- Two parallel forearms join the elbow of a vacuum wafer arm to its wrist. Both are to be one part; 24 a year.
- Datum: elbow axis, underside of the forearm.
- Elbow: a 10 mm pin with two 10 x 19 x 5 bearings, at heights 0 to 5 and 17 to 22 mm.
- One of the two also carries an 8 mm thick gear under its elbow end. The gear's two M3 threads lie 13.5 mm toward the wrist and 4.5 mm to either side.
- Wrist: a pin with an 8.02 mm shank, 10 mm long, is pressed in from above, 200 mm from the elbow.
- The wrist's underside is 13 mm up and sweeps over the forearm to 42 mm from the wrist pin.
- At full reach the centrelines of the two forearms are 24 mm apart.
- Load, ahead of the elbow: 0.5 kg of payload at 440 mm, 0.6 kg of blade and wrist at 270 mm. Vacuum to 0.001 Pa.

Two heights meet in this link: a tall eye at the elbow and a low end under the wrist. It is milled from 6061-T6 bar, which keeps the overhung weight down.

The elbow eye is 22 mm high, so its two bearings sit 17 mm apart between centres. With the forearms' own weight they take up to 4 N m, as a couple of about 235 N.

From 130 mm onward the link is only 12 mm thick. The wrist then passes 1 mm above it, and the step stays 28 mm clear of the wrist's sweep. In that thin part the moment is at most 2.6 N m. Even if one forearm took it all, 2,600 / (18 × 12² / 6) gives 6 MPa, so strength is no concern.

The shank is 18 mm wide and the eyes 28 mm, which leaves 24 − 14 − 9 = 1 mm between the forearms at full reach.

Both forearms get the gear's countersunk holes, though only one uses them. That saves a second part.

The part in CadQuery (millimetres):

```python
"""Forearm."""

import cadquery as cq

CLEAR = {3: 3.4, 4: 4.5, 5: 5.5, 6: 6.6, 8: 9, 10: 11}  # clearance holes by thread
BEARING_FIT = 0.01

BEARINGS = {686: (6, 13, 5), 6800: (10, 19, 5), 6802: (15, 24, 5), 6001: (12, 28, 8), 6008: (40, 68, 15)}


def seat(code):
    return BEARINGS[code][1] - BEARING_FIT  # M7


LINK = 200
LINK_T = 12
LINK_W = 18
EYE_D = 28
EYE_H = 22
PIN_SHANK = 8
FOREARM_STEP = 130
GEAR_HOLES = [(13.5, -4.5), (13.5, 4.5)]


def bearing_seats(body):
    depth = BEARINGS[6800][2]
    return (
        body.faces(">Z").workplane(origin=(0, 0, 0)).cboreHole(16.5, seat(6800), depth)
        .faces("<Z").workplane(origin=(0, 0, 0)).hole(seat(6800), depth)
        .faces("<Z or >Z").edges("%CIRCLE")
        .filter(lambda e: abs(e.radius() - seat(6800) / 2) < 0.01)
        .chamfer(0.3)
    )


def link_blank():
    eyes = cq.Workplane("XY").pushPoints([(0, 0), (LINK, 0)]).circle(EYE_D / 2).extrude(EYE_H)
    blank = (
        cq.Workplane("XY")
        .box(LINK, LINK_W, EYE_H, centered=(False, True, False))
        .union(eyes)
        .edges("|Z").edges("<Y or >Y").fillet(8)
    )
    return bearing_seats(blank)


def make_forearm():
    step = (
        cq.Workplane("XY")
        .box(LINK, 2 * EYE_D, EYE_H - LINK_T, centered=(False, True, False))
        .translate((FOREARM_STEP, 0, LINK_T))
    )
    return (
        link_blank()
        .cut(step)  # the wrist passes over it
        .faces(">Z").workplane(origin=(0, 0, 0))
        .pushPoints([(LINK, 0)]).hole(PIN_SHANK)
        .faces(">Z").workplane(origin=(0, 0, 0))
        .pushPoints(GEAR_HOLES).cskHole(CLEAR[3], 2 * 1.12 * 3, 90)
    )


result = make_forearm()
```
